- Job: closes one end of a field rover's flat deck frame and ties its four lengthwise rails together. The same piece serves front and rear.
- Rails: 45 x 45 mm slotted profile, butting square against one side, with their centres 296 and 420 mm to either side of the middle. Each has an M8 thread in the centre of its end.
- Top and bottom must be flush with the rails.
- At the front, a 16 mm camera mast stands on the top face at the middle. Its leads come straight down through a rubber sleeve of 12 mm outside diameter.
- Load: up to 15 N m at the mast's base when the rover jolts.
- Users will fix sensors and switches anywhere along it, and move them later.
- Outdoors, in rain and dust.
- Four a year.

Sensors that move need slots along the whole length, and the rails already set a height of 45 mm. So this is the same slotted profile in 6063-T6, sawn to length and drilled. At four pieces a year nothing else is worth making.

The length is 885 mm: 420 + 22.5 mm to each side, so the ends finish flush with the outer rails' outer faces.

Four 9 mm holes, at ±296 and ±420 mm, run straight through from the outer side for M8 screws into the rail ends. They pass through the 10 mm slots and cut only the core. A 12 mm hole runs vertically through the middle, for the mast's sleeve. Every piece has it, so the same piece fits either end.

The light section, with 1.5 mm walls and hollow corners, is enough. Its section modulus is about 4.7 cm³, and 4.1 cm³ at the mast's hole, so 15 N m from a sideways jolt gives at most 3.7 MPa.

A jolt fore and aft twists the member instead, with 7.5 N m toward each side. The four hollow corners can carry that alone. Each encloses about 166 mm² within the middle line of its walls, so the shear is 7500 / (4 x 2 x 166 x 1.5) = 3.8 MPa. Where the mast's hole thins the walls beside the slot to 0.5 mm, it is three times that, some 11 MPa. 6063-T6 bears about 100 MPa in shear before it yields.

The model, in FreeCAD:

```python
"""Cross member, drawn along z from one end, so that its middle lies at z = DECK_W / 2; y is up, and the rails run along x."""

import FreeCAD as App
import Part
from FreeCAD import Vector

CLEAR = {3: 3.4, 4: 4.5, 5: 5.5, 6: 6.6, 8: 9}
PROFILE, PROFILE_R, PROFILE_WALL, CORE_D = 45, 3, 1.5, 10
HALF = PROFILE / 2
SLOT_W, SLOT_LIP, SLOT_ROOM, SLOT_SIDE, SLOT_FLOOR, SLOT_DEPTH = 10, 6, 20, 11, 13, 14.5
DECK_W = 885
INNER_X = 296
OUTER_X = DECK_W / 2 - HALF
MAST_HOLE = 12
X, Y, Z = Vector(1, 0, 0), Vector(0, 1, 0), Vector(0, 0, 1)


def prism(points, length):
    corners = [Vector(x, y, 0) for x, y in points]
    return Part.Face(Part.makePolygon(corners + corners[:1])).extrude(Z * length)


def around(shape):
    """The shape at each of the profile's four sides."""
    return [shape.rotated(Vector(0, 0, 0), Z, angle) for angle in (0, 90, 180, 270)]


def slotted_profile(length):
    slot = [(SLOT_W / 2, 0), (SLOT_W / 2, SLOT_LIP), (SLOT_ROOM / 2, SLOT_LIP), (SLOT_ROOM / 2, SLOT_SIDE), (SLOT_FLOOR / 2, SLOT_DEPTH)]
    bar = Part.makeBox(PROFILE, PROFILE, length, Vector(-HALF, -HALF, 0))
    bar = bar.makeFillet(PROFILE_R, [e for e in bar.Edges if abs(e.CenterOfMass.z - length / 2) < 1e-6])
    groove = prism([(HALF - depth, y) for y, depth in slot] + [(HALF - depth, -y) for y, depth in slot[::-1]], length)
    return bar.cut(around(groove) + [Part.makeCylinder(CORE_D / 2, length)])


def light_profile(length):
    lip, room, under, skin = SLOT_W / 2 + PROFILE_WALL, SLOT_ROOM / 2 + PROFILE_WALL, HALF - SLOT_LIP + PROFILE_WALL, HALF - PROFILE_WALL
    hollow = prism([(room, room), (under, room), (under, lip), (skin, lip), (skin, skin), (lip, skin), (lip, under), (room, under)], length)
    corner = [e for e in hollow.Edges if abs(e.CenterOfMass.x - skin) < 1e-6 and abs(e.CenterOfMass.y - skin) < 1e-6]
    hollow = hollow.makeFillet(PROFILE_R - PROFILE_WALL, corner)
    return slotted_profile(length).cut(around(hollow))


def bolt_holes(way, *heights, d=CLEAR[8]):
    return [Part.makeCylinder(d / 2, PROFILE, way * HALF + Z * z, way * -1) for z in heights]


piece = light_profile(DECK_W)
holes = bolt_holes(X, *[DECK_W / 2 + side * x for side in (-1, 1) for x in (INNER_X, OUTER_X)])
mast_hole = bolt_holes(Y, DECK_W / 2, d=MAST_HOLE)[0]  # way for the mast's cables
# a quarter turn keeps the cylinder's seam in the slot's mouth, clear of the lips
holes.append(mast_hole.rotated(Z * (DECK_W / 2), Y, 90))

result = piece.cut(holes)
Part.show(result)
```
